Two threaded openings, one to fill a pump and one to drain it, have to be added to a casing of 1.5 mm stainless 304 sheet that holds water at 8 bar; with both alike, that makes 40,000 pieces a year. Each goes into a 22.2 mm hole, the upper one in a round 147 mm across, the lower one in a nearly flat end, and takes a G3/8 plug whose head stops on a flat seat between 21.2 and 24.4 mm across, with an O-ring inside that. Inside the casing, a plastic fork about 22.5 mm wide straddles the upper piece to keep the pump's stages from turning, and its prongs come up to 7.2 mm below the plug's seat.

A G3/8 thread has a pitch of 1.337 mm, so 1.5 mm sheet would hold barely one turn. A turned boss of 304, welded in, gives it 8 mm, or six turns.

The boss is 22 mm across where it passes through the sheet, which leaves 2.7 mm of wall outside the thread. A rim 26 mm wide and 2 mm high rests on the casing. It sets the depth for welding and lifts the plug's seat clear of the weld, so the O-ring meets a clean turned face. On the upper round the casing falls away by 1.2 mm under the rim's edge, which the weld has to bridge.

The length of 8 mm also serves the fork: the boss reaches 0.8 mm past the tips of its prongs. The lower boss doesn't need that, but one part serves both places.

At 8 bar the plug pulls with 0.8 × π/4 × 21.2² = 280 N, little for six steel threads.

The part in OpenSCAD (millimetres):

```openscad
// Plug boss. The rim rests on the casing and lifts the plug's seat, z = 0, clear of the weld.

$fn = 96;

G38 = 16.66;
BOSS_D = 22;
BOSS_L = 8;
BOSS_RIM = 26;
BOSS_H = 2;

module boss() {
    rotate_extrude()
        polygon([
            [G38 / 2, 0],
            [BOSS_RIM / 2, 0],
            [BOSS_RIM / 2, -BOSS_H],
            [BOSS_D / 2, -BOSS_H],
            [BOSS_D / 2, -BOSS_L],
            [G38 / 2, -BOSS_L]
        ]);
}

boss();
```
